- One half of the fairing round an aircraft's boom; its partner closes it at the vertical middle plane.
- Datum: the axis of the boom's 32 mm square aluminium tube, level with the wing's leading edge; y aft, z up.
- Two motor saddles, 113 mm long and 57 mm wide, centred on y = -747 and 1,071, from z = -14 to 39. They lift off upward.
- Pylons at y = 135 and 370 join tube and wing; the wing's underside closes the top there, at about z = 75 and 84.
- Beside each saddle a loop of motor leads rises to z = 55.
- A tail lock screw is reached from below at y = 1,110.
- Formers on the tube close the fairing at both ends of each saddle; the shell slides on them. Ribs at y = -400 and 780 are bonded into the shell and slide on the tube.
- Behind the shell, the tail boom's fairing starts at y = 1,129.5. It is held to the tail's tube at y = 1,660.
- Load: rotor wash only. Up to 30 K warmer than when built; water must drain.
- Two booms each use one: 80 a year.

The shell only guides air, so it can be thin: vacuum-formed ASA with a 0.8 mm wall, about 2.04 m long, with 1.5° of draft to leave its mould. One shape serves both booms, which halves the moulds.

The boom is 57 mm wide, flush with the saddles. It is 93 mm high, up to z = 59, which leaves the lead loops just enough room. From y = -230 the top rises toward the wing, and under the wing it is cut to the wing's underside.

Heat sets the gaps. ASA grows 72e-6 per K more than the tube. Bonded at the pylons, the shell moves 825 x 72e-6 x 30 = 1.8 mm at the front saddle, so each recess has 2 mm of play at its ends. Above the saddles the recess ends slope out at 25°. Under each saddle is half of a 4.5 mm drain, and half of a 12 mm hole lets a key reach the lock screw.

The rear end, at y = 1,126, is 3.5 mm from the tail boom's fairing. Heat closes that by (756 + 530) x 72e-6 x 30 = 2.8 mm and leaves 0.7 mm; with an end at y = 1,127 the gap would be 0.3 mm short, and the two shells would butt.

The drains under the saddles empty only their own bays, as formers, ribs and pylons dam the other six. Each of these has a 4.5 mm hole in the floor, 12 mm beside the seam to clear the strip that laps it, at y = -825, -540, 0, 250, 580 and 890.

CAD program (CadQuery, mm):

```python
"""Left boom shell. The tube's axis, z = 0 in the brief, lies at z = 486 here; y is the same."""

import math
import cadquery as cq

SKIN = 0.8
BOOM_WALL = 0.8
PARTING = 0.08
SEAM = 0.5  # gap between pieces that come apart
DRAFT = 1.5  # of the pod and boom halves, at their centre seam
WING_Z = 573
ROOT_CHORD = 440
WING_FOIL = (0.13, 0.04)  # thickness and camber, NACA 4413
BOOM_HALF = 28.5
BOOM_BOTTOM = 452
BOOM_TOP = 545
BOOM_PLAIN = (BOOM_HALF, BOOM_BOTTOM, BOOM_TOP, 510, 2.4, 4.5)
BOOM_PYLON = (BOOM_HALF, BOOM_BOTTOM, 582, 510, 6, 4.5)
BOOM_ROWS = [(-912, *BOOM_PLAIN), (-230, *BOOM_PLAIN), (-120, BOOM_HALF, BOOM_BOTTOM, 549, 510, 2.8, 4.5), (-30, BOOM_HALF, BOOM_BOTTOM, 564, 510, 4.5, 4.5),
             (70, *BOOM_PYLON), (400, *BOOM_PYLON), (ROOT_CHORD, BOOM_HALF, BOOM_BOTTOM, WING_Z - 2, 510, 5.2, 4.5),
             (520, BOOM_HALF, BOOM_BOTTOM, 556, 510, 3.2, 4.5), (660, *BOOM_PLAIN), (1200, *BOOM_PLAIN)]
BOOM_NOSE = (-912, 482, 92, 2.0, 2.0)
BOOM_BREAKS = (-230, 70, 400, 660, 1150)  # the ends of the stretches behind the tip, as far as the mould runs out


def sin(degrees):
    return math.sin(math.radians(degrees))


def cos(degrees):
    return math.cos(math.radians(degrees))


def tan(degrees):
    return math.tan(math.radians(degrees))


def blend(rows, y):
    """The row at y, on curves that pass through the given rows and never overshoot them."""
    k = min(max(sum(r[0] <= y for r in rows) - 1, 0), len(rows) - 2)
    rate = lambda j, i: (rows[j + 1][i] - rows[j][i]) / (rows[j + 1][0] - rows[j][0])

    def slope(j, i):
        p, q = rate(max(j - 1, 0), i), rate(min(j, len(rows) - 2), i)
        return 2 * p * q / (p + q) if p * q > 0 else 0

    h = rows[k + 1][0] - rows[k][0]
    t = (y - rows[k][0]) / h
    return [(1 + 2 * t) * (1 - t) ** 2 * rows[k][i] + t * t * (3 - 2 * t) * rows[k + 1][i] + h * t * (1 - t) * ((1 - t) * slope(k, i) - t * slope(k + 1, i))
            for i in range(1, len(rows[0]))]


def row(y, inset=0.0):
    """Half width, bottom, top, widest line and fullness of the boom at y, so far inside its skin."""
    tip, level, length, a, b = BOOM_NOSE
    half, bottom, top, mid, above, below = blend(BOOM_ROWS, y)
    full = (1 - (1 - min(max((y - tip - inset) / (length - inset), 0), 1)) ** a) ** (1 / b)

    def power(n, high):
        """An inner outline is squarer, so that the wall is no thicker at the shoulder; toward the tip all are rounder."""
        corner = 2 ** (-1 / n)
        n = -1 / math.log2(corner + inset * (corner * (half + high) - math.hypot(half, high)) / (2 * half * high))
        return n + (2.2 - n) * (1 - full) ** 2

    return (half - inset) * full, *(level + (z - level) * full for z in (bottom + inset, top - inset, mid)), power(above, top - mid), power(below, mid - bottom)


def rim(y, angle, inset=0.0):
    """The point (x, z) of a section's port side, from -90 degrees at its bottom to 90 at its top."""
    half, bottom, top, mid, above, below = row(y, inset)
    power, high = (above, top - mid) if angle > 0 else (below, mid - bottom)
    c, s = abs(cos(angle)), abs(sin(angle))
    r = (c ** power + s ** power) ** (-1 / power)
    return half * c * r, mid + math.copysign((high - tan(DRAFT) * half * c * r) * s * r, angle)


def section(y, inset=0.0):
    """The closed outline at y."""
    steps = 24
    side = [rim(y, 180 * k / steps - 90, inset) for k in range(steps + 1)]
    speed = side[1][0]
    return cq.Wire.assembleEdges([
        cq.Edge.makeSpline([cq.Vector(way * x, y, z) for x, z in side],
                           tangents=[cq.Vector(way * end * speed, 0, speed * tan(DRAFT)) for end in (1, -1)],
                           parameters=list(range(steps + 1)), scale=False)
        for way in (1, -1)])


def body(inset=0.0):
    """The solid from the boom's closed tip to its open end; its parallel stretches are extruded."""
    tip, _, length, _, _ = BOOM_NOSE
    solids = []
    ys = [tip + inset + (length - inset) * (1 - cos(a)) for a in (2, 4, 6.5, 9.5, 13, 17, 22, 28, 35, 42, 50, 58, 66, 74, 82)] + [tip + length]
    for end in BOOM_BREAKS:
        start, count = ys[-1], math.ceil(abs(end - ys[-1]) / 30)
        if math.dist(row(start, inset), row((start + end) / 2, inset)) < 1e-6:
            solids.append(cq.Solid.makeLoft([section(y, inset) for y in ys]))
            solids.append(cq.Solid.extrudeLinear(cq.Face.makeFromWires(section(start, inset)), cq.Vector(0, end - start, 0)))
            ys = [end]
        else:
            ys += [start + (end - start) * k / count for k in range(1, count + 1)]
    return solids[0].fuse(*solids[1:])


def foil_point(chord, foil, side, u, inset=0.0):
    """A point (y from the leading edge, z) on the upper (1) or lower (-1) face of an aerofoil; u runs from 0 at the nose to 1."""
    def outside(u):
        s = 1 - cos(90 * u)
        half = 5 * foil[0] * (0.2969 * math.sqrt(s) - 0.126 * s - 0.3516 * s ** 2 + 0.2843 * s ** 3 - 0.1036 * s ** 4)
        camber = foil[1] * (1 - ((s - 0.4) / (0.4 if s < 0.4 else 0.6)) ** 2)
        return chord * s, chord * (camber + side * half) + side * (PARTING + SKIN * s)

    (y, z), (y0, z0), (y1, z1) = outside(u), outside(max(u - 1e-4, 0)), outside(u + 1e-4)
    if u <= 0 or u >= 1:
        return (inset, z) if u <= 0 else (y, z - side * inset)
    run = math.hypot(y1 - y0, z1 - z0)
    return y + side * inset * (z1 - z0) / run, z - side * inset * (y1 - y0) / run


SHARES = [(k / 22) ** 1.3 for k in range(23)]

HOLE = {2.5: 2.9, 3: 3.4, 4: 4.5, 5: 5.5}  # clearance holes, ISO 273
ROTOR_Y = (-747, 1071)
SADDLE_HALF = 56.5
SADDLE_TOP = 525
SADDLE_FOOT = 472
SADDLE_SLANT = 25
SADDLE_SCREW_Y = 39
SLIP = 2  # the fairing is fast to the pylons only, and grows 1.8 past a saddle in 30 K
BOOM_END = ROTOR_Y[1] + SADDLE_HALF
TAIL_LOCK_Y = ROTOR_Y[1] + SADDLE_SCREW_Y
TAIL_GAP = 3.5  # to the tail boom's fairing; 30 K closes it by 2.8
BAY_DRAIN_X, BAY_DRAIN_Y = 12, (-825, -540, 0, 250, 580, 890)  # beside the strip that laps the seam; one in each bay but the saddles', which have their own
CUT_DEPTH = 40


def over_wing_seat(gap):
    """In side view, all that lies over the wing's underside."""
    under = [(y, WING_Z + z) for y, z in (foil_point(ROOT_CHORD, WING_FOIL, -1, u, -gap) for u in SHARES)]
    nose, tail = under[0], under[-1]
    return (
        cq.Workplane("YZ")
        .spline(under, parameters=SHARES)
        .lineTo(tail[0] + 40, tail[1])
        .lineTo(tail[0] + 40, 660)
        .lineTo(nose[0], 660)
        .close()
        .extrude(CUT_DEPTH)
    )


def half_shell(wall, y0, y1):
    """The port half of the boom's skin, as it comes off the mould."""
    mould = cq.Workplane("XY", origin=(PARTING, y0, 280)).box(200, y1 - y0, 400, centered=False)
    return cq.Workplane(obj=body()).intersect(mould).cut(cq.Workplane(obj=body(wall)))


def saddle_recess(y):
    slant = 30 * tan(SADDLE_SLANT)
    half = SADDLE_HALF + SLIP
    return (
        cq.Workplane("YZ")
        .polyline([(y - half, SADDLE_FOOT - SEAM), (y + half, SADDLE_FOOT - SEAM), (y + half, SADDLE_TOP),
                   (y + half + slant, SADDLE_TOP + 30), (y - half - slant, SADDLE_TOP + 30), (y - half, SADDLE_TOP)])
        .close()
        .extrude(CUT_DEPTH)
        .edges("|X").edges("<Z")
        .fillet(3.2)
    )


def boom_holes():
    """For the screw that locks the tail, and a drain under each saddle and in every other bay"""
    drains = [*((0, y) for y in ROTOR_Y), *((BAY_DRAIN_X, y) for y in BAY_DRAIN_Y)]
    base = cq.Workplane("XY", origin=(0, 0, BOOM_BOTTOM - 4))
    return base.pushPoints(drains).circle(HOLE[4] / 2).extrude(8).union(
        cq.Workplane("XY", origin=(0, TAIL_LOCK_Y, BOOM_BOTTOM - 4)).circle(12 / 2).extrude(8))


BOOM_SHELL_Y = (BOOM_NOSE[0] - 5, BOOM_END + SLIP - TAIL_GAP)

# the aft saddle's recess runs out through the end of the shell
open_end = (
    cq.Workplane("XY", origin=(0, ROTOR_Y[1], SADDLE_FOOT - SEAM))
    .box(CUT_DEPTH, BOOM_END + 20 - ROTOR_Y[1], SADDLE_TOP + 30 - (SADDLE_FOOT - SEAM), centered=False)
)

result = (
    half_shell(BOOM_WALL, *BOOM_SHELL_Y)
    .cut(saddle_recess(ROTOR_Y[1]).union(open_end))
    .cut(saddle_recess(ROTOR_Y[0]))
    .cut(over_wing_seat(SEAM))
    .cut(boom_holes())
)
```
